Behind a servo motor's stator, this housing carries brake, rear bearing and resolver on one axis; 10,000 are needed a year. From its joint face backwards, it centres in a 54 H7 bore and takes four M3 screws on a 60 mm circle (60°, 150° and so on); the brake, 47.94 mm across, seats at 29 mm with three M3 screws (75°, 195°, 315°) and a 4 mm dowel (135°), 2 mm proud, on a 41 mm circle, its leads at 90°; the 22 x 7 mm bearing, free to slide, lies from 29.5 to 36.5 mm, before 1.5 mm of shim and wave washer. The resolver's can, 36.99 mm across, stands at 39 mm under three clamps with M2.5 screws on a 44 mm circle, and its 19.4 mm rotor turns from 40 mm on; the bearing brings 220 N, the brake up to 2.5 N m, and four 8.5 mm screw heads pass the corners on a 70 mm circle.

Three units must share one axis, so the casting, in A380, has stock on every seat, and all seats are turned in one chucking.

- The spigot is 54.03 mm, 0.03 tight, and 2 mm long, with a gap for the brake's leads.
- The brake's seat guides it over only 2.5 mm. In front of that the room stays as cast and widens to 51 mm, so the brake drops in freely.
- The bearing's seat is 22.015 mm, which lets the outer ring slide under its washer. The floor at 38 mm is a lip 1 mm thick. Its 20 mm hole is wider than the resolver's rotor.
- The can's seat is 2 mm deep.
- Pockets are cored behind the brake. Six ribs, 6.6 mm wide, stay where the brake and clamp screws need metal.
- Notches 3 mm deep take the heads of the long M3 screws, and fluted corners clear the four outer heads.

CAD program (FreeCAD, mm):

```python
"""Rear housing. z = 0 is its joint face and +z points to the stator, so depths behind the joint are negative.

Angles run from +x toward +y, where the brake's leads pass: counterclockwise as one looks at the joint face.
"""

import math
import FreeCAD as App
import Part
from FreeCAD import Vector

SLIP = 0.03  # small seats that slide together
SPIGOT_GRIP = 0.03  # both end housings are tapped in, and so centre the rotor without play
LEAD_IN = 0.5
EDGE = 0.3
FRAME = 60
TIE_PCD, TIE_ANGLES = 60, (60, 150, 240, 330)
M3_CLEAR = 3.4
M3_HEAD_BORE = 6
M25_CORE = 2.05
STOCK, GATE_STOCK = 0.4, 0.6  # on cast faces that are machined
CORE_DRAFT, CAST_R = 3, 0.6
BODY = 59
BODY_FLAT = 38.6
BODY_ROUND_D = 60.4
SHOULDER_R, FLUTE_R = 2, 3
STATOR_OD = 54
WINDOW_W = 9.6
REAR_L = 41
REAR_DRAFT, REAR_EDGE_R = 1, 0.8
REAR_SPIGOT_H = 2
BRAKE_ROOM_D, BRAKE_ROOM_DRAFT, REAR_WALL = 51, 1.6, 4.5
YOKE_SEAT_DEPTH, YOKE_PILOT_H = 29, 2.5
REAR_POCKET_R, REAR_RIB_W = (13.9, 24), 6.6
REAR_BEARING = (8, 22, 7, 12.5)  # 608: bore, outside, width, inner ring
REAR_SEAT_DEPTH, REAR_LIP_D = 38, 20  # the lip is wider than the resolver's rotor
NOTCH_W, NOTCH_DEPTH = 7.2, 3
YOKE_SCREW_ANGLES, YOKE_SCREW_SINK = (75, 195, 315), 5.3
DOWEL_ANGLE = 135
DOWEL_HOLE, DOWEL_HOLE_DEPTH = 4.2, 2.5
CLAMP_PCD, CLAMP_ANGLES = 44, (15, 135, 255)
CLAMP_THREAD, CLAMP_DRILL = 5.5, 6.5  # depths
BRAKE_D = 48
BRAKE_PCD = 41
CAN_D = 37
CAN_FOOT = 2.3
CAN_PROUD = 0.3
CAN_RECESS = CAN_FOOT - CAN_PROUD  # the foot stands proud, so that the clamps bear on it
ORIGIN, X_DIR, Z_DIR = Vector(0, 0, 0), Vector(1, 0, 0), Vector(0, 0, 1)


def tan(degrees):
    return math.tan(math.radians(degrees))


def polar(radius, degrees):
    return radius * math.cos(math.radians(degrees)), radius * math.sin(math.radians(degrees))


def circle_of(pcd, angles, z=0):
    return [Vector(*polar(pcd / 2, a), z) for a in angles]


def arc(centre, radius, start, end):
    """Start, middle and end of a level arc."""
    return [centre + Vector(*polar(radius, a), 0) for a in (start, (start + end) / 2, end)]


def outline(corners):
    """A closed wire with straight lines between the corners: each is one point, or the three points of an arc."""
    edges = []
    for corner, after in zip(corners, corners[1:] + corners[:1]):
        if len(corner) == 3:
            edges.append(Part.Arc(*corner).toShape())
        if (after[0] - corner[-1]).Length > 1e-6:
            edges.append(Part.LineSegment(corner[-1], after[0]).toShape())
    return Part.Wire(edges)


def half_section(corners):
    """What is revolved about z: corners are (diameter, z), or (diameter, z, fillet radius)."""
    points = [Vector(c[0] / 2, 0, c[1]) for c in corners]
    rounded = []
    for i, (corner, p) in enumerate(zip(corners, points)):
        if len(corner) == 2:
            rounded.append([p])
            continue
        radius = corner[2]
        back = (points[i - 1] - p).normalize()
        ahead = (points[(i + 1) % len(points)] - p).normalize()
        half = back.getAngle(ahead) / 2
        inward = (back + ahead).normalize()
        reach = radius / math.tan(half)
        rounded.append([p + back * reach, p + inward * (radius / math.sin(half) - radius), p + ahead * reach])
    return Part.Face(outline(rounded))


def tapped_hole(size, core, thread, drilled):
    """A blind tapped or reamed hole down from z = 0, with the drill's point."""
    section = half_section([(0, 0), (size, 0), (size, -thread), (core, -thread), (core, -drilled), (0, -drilled - core / 2 / tan(70))])
    return section.revolve(ORIGIN, Z_DIR, 360)


def pocket_outline(radii, rib_w, gap, inset, z):
    """One pocket between a rib along +x and the next one, gap degrees on."""
    corner_r = 2 * CAST_R
    inner, outer = radii[0] + corner_r, radii[1] - corner_r
    a = math.degrees(math.asin((rib_w / 2 + corner_r) / inner))
    b = math.degrees(math.asin((rib_w / 2 + corner_r) / outer))
    r, axis = corner_r - inset, Vector(0, 0, z)
    return outline([
        arc(Vector(*polar(outer, b), z), r, -90, b),
        arc(axis, radii[1] - inset, b, gap - b),
        arc(Vector(*polar(outer, gap - b), z), r, gap - b, gap + 90),
        arc(Vector(*polar(inner, gap - a), z), r, gap + 90, gap + 180 - a),
        arc(axis, radii[0] + inset, gap - a, a),
        arc(Vector(*polar(inner, a), z), r, 180 + a, 270),
    ])


def cored_pockets(radii, rib_w, rib_angles, mouth, floor):
    """What the die's core leaves hollow between the evenly spaced ribs of a ring: drafted, and rounded in every corner."""
    gap = 360 / len(rib_angles)
    pocket = Part.makeLoft([pocket_outline(radii, rib_w, gap, 0, mouth),
                            pocket_outline(radii, rib_w, gap, (mouth - floor) * tan(CORE_DRAFT), floor)], True, True)
    pocket = pocket.makeFillet(CAST_R, [e for e in pocket.Edges if abs(e.CenterOfMass.z - floor) < 0.01])
    return [pocket.rotated(ORIGIN, Z_DIR, a) for a in rib_angles]


def body_outline(inset=0, z=0):
    """The section of this housing, and of the stator's in front of it: a square with fluted corners that clear the mounting screws."""
    x, y = BODY / 2 - SHOULDER_R, BODY_FLAT / 2 - SHOULDER_R
    shoulder, s = math.hypot(x, y), math.degrees(math.atan2(y, x))
    flute = BODY_ROUND_D / 2 + FLUTE_R
    f = math.degrees(math.asin((BODY_FLAT / 2 + FLUTE_R) / flute))
    corners = []
    for t in (0, 90, 180, 270):
        corners += [
            arc(Vector(*polar(shoulder, t + s), z), SHOULDER_R - inset, t, t + 90),
            arc(Vector(*polar(flute, t + f), z), FLUTE_R + inset, t + 270, t + 180 + f),
            arc(Vector(0, 0, z), BODY_ROUND_D / 2 - inset, t + f, t + 90 - f),
            arc(Vector(*polar(flute, t + 90 - f), z), FLUTE_R + inset, t + 270 - f, t + 180),
            arc(Vector(*polar(shoulder, t + 90 - s), z), SHOULDER_R - inset, t, t + 90),
        ]
    return outline(corners)


def notch_outline(radius, z):
    x, y = polar(TIE_PCD / 2, TIE_ANGLES[0])
    return outline([arc(Vector(x, y, z), radius, 180, 360), arc(Vector(x, y + NOTCH_W, z), radius, 0, 180)])


def rear_casting():
    """The rear housing as it leaves the die, with stock on all that is turned."""
    mouth, floor, seat = REAR_SPIGOT_H + STOCK, REAR_WALL - REAR_L, STOCK - YOKE_SEAT_DEPTH
    lean, pilot = 2 * tan(CORE_DRAFT), YOKE_PILOT_H - YOKE_SEAT_DEPTH
    spigot, bearing, lip, recess = STATOR_OD + 2 * STOCK, REAR_BEARING[1] - 2 * STOCK, REAR_LIP_D - 2 * STOCK, CAN_D - 2 * STOCK
    seat_floor, recess_floor = STOCK - REAR_SEAT_DEPTH, CAN_RECESS - STOCK - REAR_L
    step, yoke = BRAKE_ROOM_D - 2 * tan(BRAKE_ROOM_DRAFT) * (mouth - pilot), BRAKE_D - 2 * STOCK

    room = half_section([(0, mouth), (BRAKE_ROOM_D, mouth), (step, pilot, CAST_R), (yoke, pilot), (yoke - lean * (pilot - seat), seat, CAST_R), (bearing, seat),
                         (bearing - lean * (seat - seat_floor), seat_floor, EDGE), (lip, seat_floor), (lip - lean * (seat_floor - recess_floor), recess_floor),
                         (recess - lean * CAN_RECESS, recess_floor, CAST_R), (recess, -REAR_L), (0, -REAR_L)]).revolve(ORIGIN, Z_DIR, 360)
    pockets = cored_pockets(REAR_POCKET_R, REAR_RIB_W, (*YOKE_SCREW_ANGLES, *CLAMP_ANGLES), pilot, floor)
    room = room.multiFuse(pockets).removeSplitter()

    notch = Part.makeLoft([notch_outline(NOTCH_W / 2, NOTCH_DEPTH - REAR_L),
                           notch_outline(NOTCH_W / 2 + NOTCH_DEPTH * tan(CORE_DRAFT), -REAR_L)], True, True)

    casting = Part.makeLoft([body_outline(), body_outline(REAR_L * tan(REAR_DRAFT), -REAR_L)], True, True)
    casting = casting.makeFillet(REAR_EDGE_R, [e for e in casting.Edges if e.CenterOfMass.z < 0.01 - REAR_L])
    gate = Part.Face(body_outline()).extrude(Vector(0, 0, GATE_STOCK))
    casting = casting.multiFuse([gate, Part.makeCone(spigot / 2 + lean * mouth / 2, spigot / 2, mouth)]).removeSplitter()
    casting = casting.cut(room).removeSplitter()
    for i in range(len(TIE_ANGLES)):
        casting = casting.cut(notch.rotated(ORIGIN, Z_DIR, i * 360 / len(TIE_ANGLES)))
    return casting.removeSplitter()


far, spigot, seat, pilot = 2 * FRAME, STATOR_OD + SPIGOT_GRIP, REAR_BEARING[1] + SLIP / 2, YOKE_PILOT_H - YOKE_SEAT_DEPTH
housing = rear_casting()
# joint face and spigot
joint = half_section([(0, REAR_SPIGOT_H), (spigot - 2 * EDGE, REAR_SPIGOT_H), (spigot, REAR_SPIGOT_H - EDGE), (spigot, 0), (far, 0), (far, far), (0, far)])
housing = housing.cut(joint.revolve(ORIGIN, Z_DIR, 360)).removeSplitter()
# seats of brake, bearing and resolver
seats = half_section([(0, pilot), (BRAKE_D + 2 * EDGE, pilot), (BRAKE_D, pilot - EDGE), (BRAKE_D, -YOKE_SEAT_DEPTH), (seat + 2 * LEAD_IN, -YOKE_SEAT_DEPTH), (seat, -YOKE_SEAT_DEPTH - LEAD_IN),
                      (seat, -REAR_SEAT_DEPTH), (REAR_LIP_D, -REAR_SEAT_DEPTH), (REAR_LIP_D, CAN_RECESS - REAR_L), (CAN_D, CAN_RECESS - REAR_L), (CAN_D, EDGE - REAR_L), (CAN_D + 2 * EDGE, -REAR_L),
                      (0, -REAR_L)])
housing = housing.cut(seats.revolve(ORIGIN, Z_DIR, 360)).removeSplitter()
# the brake's leads lie in a gap of the spigot
housing = housing.cut(Part.makeBox(WINDOW_W, WINDOW_W, REAR_SPIGOT_H, Vector(-WINDOW_W / 2, STATOR_OD / 2 - WINDOW_W / 2, 0)))

holes = []
for p in circle_of(BRAKE_PCD, [DOWEL_ANGLE], -YOKE_SEAT_DEPTH - DOWEL_HOLE_DEPTH):
    holes.append(Part.makeCylinder(DOWEL_HOLE / 2, DOWEL_HOLE_DEPTH, p))
for p in circle_of(TIE_PCD, TIE_ANGLES, -REAR_L):
    holes.append(Part.makeCylinder(M3_CLEAR / 2, REAR_L, p))
for p in circle_of(BRAKE_PCD, YOKE_SCREW_ANGLES, -REAR_L):
    screw = Part.makeCylinder(M3_CLEAR / 2, REAR_L - YOKE_SEAT_DEPTH, p)
    holes.append(screw.fuse(Part.makeCylinder(M3_HEAD_BORE / 2, YOKE_SCREW_SINK, p)).removeSplitter())
clamp_hole = tapped_hole(2.5, M25_CORE, CLAMP_THREAD, CLAMP_DRILL).rotated(ORIGIN, X_DIR, 180)
for p in circle_of(CLAMP_PCD, CLAMP_ANGLES, -REAR_L):
    holes.append(clamp_hole.translated(p))
for hole in holes:
    housing = housing.cut(hole)

result = housing.removeSplitter()
Part.show(result)
```
